A track frame on a tracked slope mower has two upright side plates, 210 mm apart between their faces. Two of these pieces join them. Heights are from the ground, lengths forward from the sprocket's axis.

- The rear piece starts at 190 mm, where a 10 mm thick upright web from the drive motor's bracket is welded to its back.
- A rocking roller carrier fills 346 to 410 mm between the two pieces.
- Below, rollers swing up to 186 mm. Above, the track's guide horns hang down to 275 mm.
- The front piece carries a return roller's lug, with a foot of 60 × 20 mm, on its top. Beside the lug the roller hangs down to 230 mm. It runs in an 82 mm hole in the outer plate, which reaches down to 225 mm.
- The inner plate is held. The outer plate may be pushed up with 6.4 kN, and one piece must be able to take all of it.
- Mud, water and stones.
- 400 a year.

The piece is a short beam between two plates, in a slot only 89 mm high, or 44 mm under the return roller, and it must also resist the frame's twisting. A closed section does both, so I take 140 × 40 × 4 mm hollow section in S355, sawn to 210 mm.

Lying flat, the 40 mm height fits over the rollers, with 47 mm left under the horns and 2 mm under the return roller. The 140 mm width runs from the motor's web to 330 mm, 16 mm short of the roller carrier, and gives long welds on both plates. At the outer plate the return roller's hole cuts 3 mm into the front piece's top edge. Over those 31 mm the weld is laid from outside, in the hole, to keep water out; it goes in before the roller and must not stand above the piece's top.

With all 6.4 kN on one piece, the moment is 6.4 × 210 = 1.34 kNm. With its rounded corners the section has 18.6 cm³ in that direction, so the stress is 72 MPa.

Square saw cuts are enough. There are no holes, and the same piece serves front and rear on both sides. The flat top and back take the lug and the web without any preparation.

CAD program (CadQuery, mm):

```python
"""Cross box. Its origin lies in the middle of one end; x runs from plate to plate, y forward and z up."""

import cadquery as cq

INNER_X = 418
INNER_T = 12
OUTER_X = 640
FRAME_X = INNER_X + INNER_T
FRAME_SPAN = OUTER_X - FRAME_X
CROSS_BOX = (140, 40, 4)
section = CROSS_BOX
length = FRAME_SPAN

outer = (
    cq.Workplane("YZ")
    .rect(*section[:2])
    .extrude(length)
    .edges("|X")
    .fillet(2 * section[2])
)
inner = (
    cq.Workplane("YZ")
    .rect(section[0] - 2 * section[2], section[1] - 2 * section[2])
    .extrude(length)
    .edges("|X")
    .fillet(section[2])
)

result = outer.cut(inner)
```
